- Cross piece under the rear half of a desk riser's top, a 12 mm MDF board 813 mm wide.
- Datums: the centre plane and the board's underside.
- It rests on two rails, 317 to 332 mm out on each side, whose top edges are 9 mm down.
- Lugs tapped M5 stand outside the rails at ±342 mm, with holes 16 and 36 mm down.
- The board's M5 screws are at ±290 mm, 14 mm behind the lugs' front faces.
- Keep clear of the tray's slides, 307 to 317 mm out and up to 24.5 mm below the board, and of the lift arms, 337 to 352 mm out, which rise to 45 mm below it.
- Load: 12 kg at mid-span, and no yielding at 1.5 times that.
- 20,000 a year.

MDF alone would sag and creep over this span, so the bearer is an angle of 2 mm S355 sheet: a 32 mm flange under the board and a web 26 mm deep between the rails. With 177 N at mid-span over 649 mm it sees about 80 MPa; 12 kg bends it about 0.5 mm.

Near each rail the web rises to a saddle 9 mm down, which sits on the rail and passes more than 10 mm above the slides. Outside the rail it drops to 43 mm to reach both lug screws and still clears the arm by about 2 mm. From there it curves up to 10 mm at the tip, a gusset that supports the board's edge out to ±400 mm.

The outline and holes are blanked flat, then one bend is made on a brake, with a 3 mm inside radius. Two 6.4 mm holes take clinch nuts for the board's screws.

The part in CadQuery (millimetres):

```python
"""Rear bearer."""

import cadquery as cq

TUBE_H = 40
TUBE_W = 15
RAIL_W = 25
RAIL_Y = 369.5
GAP = 5  # between an arm and its rail
RISE = 29
BEARER_DROP = (43, 49)
BEARER_T, BEARER_W, BEARER_FLANGE, BEARER_WEB, BEARER_TIP = 2, 800, 32, 26, 10
LUG_W = 20
LUG_PITCH = 20
LUG_EDGE = 7
TOP_SCREW_X = 16
TOP_SCREW_Y = 290
CLINCH_HOLE = 6.4
SLIDE_DEEP = 10
SIDES = (-1, 1)
RAIL_IN = RAIL_Y - RAIL_W / 2
ARM_Y = RAIL_IN - GAP - TUBE_W / 2
ARM_IN = ARM_Y - TUBE_W / 2
UPPER_OUT = ARM_IN - GAP
UPPER_IN = UPPER_OUT - TUBE_W
HANGER_Y = UPPER_IN - SLIDE_DEEP


def bearer_web(drop):
    """The web's outline in y and z, from the top's underside: a saddle over each rail, and a gusset outside it."""
    saddle, foot, tip = TUBE_H / 2 - RISE, UPPER_OUT + LUG_W + 1, BEARER_W / 2
    return (
        cq.Workplane("YZ")
        .polyline([(tip, -BEARER_TIP), (tip, 0), (0, 0), (0, -BEARER_WEB), (HANGER_Y - 30, -BEARER_WEB), (UPPER_IN - 1, saddle),
                   (UPPER_OUT + 0.3, saddle), (UPPER_OUT + 0.3, -drop), (foot, -drop)])
        .radiusArc((tip, -BEARER_TIP), 55)
        .close()
        .extrude(-BEARER_FLANGE)
        .edges("|X")
        .filter(lambda e: e.Center().z < -1 and e.Center().y > 1)
        .fillet(BEARER_T / 2)
        .mirror("XZ", union=True)
    )


drop = BEARER_DROP[0]

t = BEARER_T
bend = 2.5 * t  # outside radius

bearer = (
    cq.Workplane("XZ")
    .moveTo(-BEARER_FLANGE, 0)
    .lineTo(-bend, 0)
    .tangentArcPoint((0, -bend), relative=False)
    .lineTo(0, -drop)
    .lineTo(-t, -drop)
    .lineTo(-t, -bend)
    .tangentArcPoint((-bend, -t), relative=False)
    .lineTo(-BEARER_FLANGE, -t)
    .close()
    .extrude(BEARER_W / 2, both=True)
    .intersect(bearer_web(drop))
    .edges("|Z and <X")
    .fillet(2 * t)
)

top_holes = (
    cq.Workplane("XY")
    .pushPoints([(-TOP_SCREW_X, s * TOP_SCREW_Y) for s in SIDES])
    .circle(CLINCH_HOLE / 2)
    .extrude(-t)
)
lug_holes = (
    cq.Workplane("YZ", origin=(0, 0, LUG_EDGE + LUG_PITCH / 2 - drop))
    .rarray(2 * UPPER_OUT + LUG_W, LUG_PITCH, 2, 2)
    .circle(5.5 / 2)
    .extrude(-t)
)

result = bearer.cut(top_holes).cut(lug_holes)
```
